I need a handle for the front cover of a wafer loader's tower. Service staff grip it to draw the cover forwards off the frame.

Take the cover's outer face as datum. The cover is 1.5 mm stainless sheet with two 5.5 mm holes, one 120 mm above the other. On each hole sits a loose collar, 14 mm across and 3 mm thick, with a 5.5 mm bore, so the handle starts 3 mm off the sheet. The back of the holes can be reached only while the cover is off, and nothing may need tightening from outside.

A gloved hand needs 100 mm between the legs and 30 mm behind the grip. Somebody will sooner or later tug at the whole machine with it, so allow 200 N straight outwards at mid-grip. It lives in a cleanroom and is wiped with alcohol. We build 300 a year, with one handle on each.

A hand hold that is wiped with alcohol should have no coating to wear off. One length of 10 mm bright 304 rod, bent twice and polished, gives that with no tooling of its own but a drilling jig.

- **Room for the hand:** legs at 120 mm centres leave 110 mm between them. The grip's centreline stands 38 mm off the cover, collars included, which leaves 33 mm behind the rod.
- **Strength:** with the ends taken as hinged, 200 N × 120 mm / 4 = 6,000 N mm. Over the rod's 98 mm³ that is 61 MPa, well below the yield of 304.
- **Ends:** each is tapped M5 for a screw from inside the cover. A 12 mm screw passes 4.5 mm of sheet and collar and engages 7.5 mm of the 10 mm thread.
- **Bends:** a 15 mm centreline radius leaves 20 mm of straight leg, so the 13 mm deep drilling stays clear of the bend. The ends are drilled in a jig after bending, so the bends' scatter doesn't shift the 120 mm pitch.

CAD program (build123d, mm):

```python
"""Handle. x = 0 is the legs' ends, 3 mm off the cover's outer face, and x points outwards.
z = 0 is midway between the two holes; HANDLE_Z gives their heights above the floor, and only the difference counts here."""

import math
from build123d import *

HANDLE_D = 10
HANDLE_Z = (1412, 1532)
HANDLE_OUT = 38
HANDLE_R = 15
HANDLE_TAP, HANDLE_DRILL = 10, 13
FERRULE_T = 3
X, Y, Z = Vector(1, 0, 0), Vector(0, 1, 0), Vector(0, 0, 1)
CUT = Mode.SUBTRACT
PITCH = {2: 0.4, 2.5: 0.45, 3: 0.5, 4: 0.7, 5: 0.8, 6: 1, 10: 1.5}


def plane(axis, level):
    """The sketch plane across an axis. Its coordinates are the other two, in the order x, y, z."""
    return {"x": Plane.YZ.offset(level), "y": Plane.XZ.offset(-level), "z": Plane.XY.offset(level)}[axis]


def pull(axis, span, sketch, mode=Mode.ADD, taper=0):
    """Extrudes a flat sketch along an axis, over a span."""
    way = {"x": X, "y": Y, "z": Z}[axis] * math.copysign(1, span[1] - span[0])
    extrude(plane(axis, span[0]) * sketch, abs(span[1] - span[0]), dir=way, taper=taper, mode=mode)


def discs(d, *centres):
    with BuildSketch() as shape:
        with Locations(*(centres or [(0, 0)])):
            Circle(d / 2)
    return shape.sketch


half, out = (HANDLE_Z[1] - HANDLE_Z[0]) / 2, HANDLE_OUT - FERRULE_T
with BuildPart() as handle:
    with BuildLine(Plane.XZ):
        FilletPolyline((0, -half), (out, -half), (out, half), (0, half), radius=HANDLE_R)
    with BuildSketch(Plane.YZ):
        with Locations((0, -half)):
            Circle(HANDLE_D / 2)
    sweep()
    for d, depth in ((5, HANDLE_TAP), (5 - PITCH[5], HANDLE_DRILL)):
        pull("x", (0, depth), discs(d, (0, -half), (0, half)), CUT)

result = handle.part
```
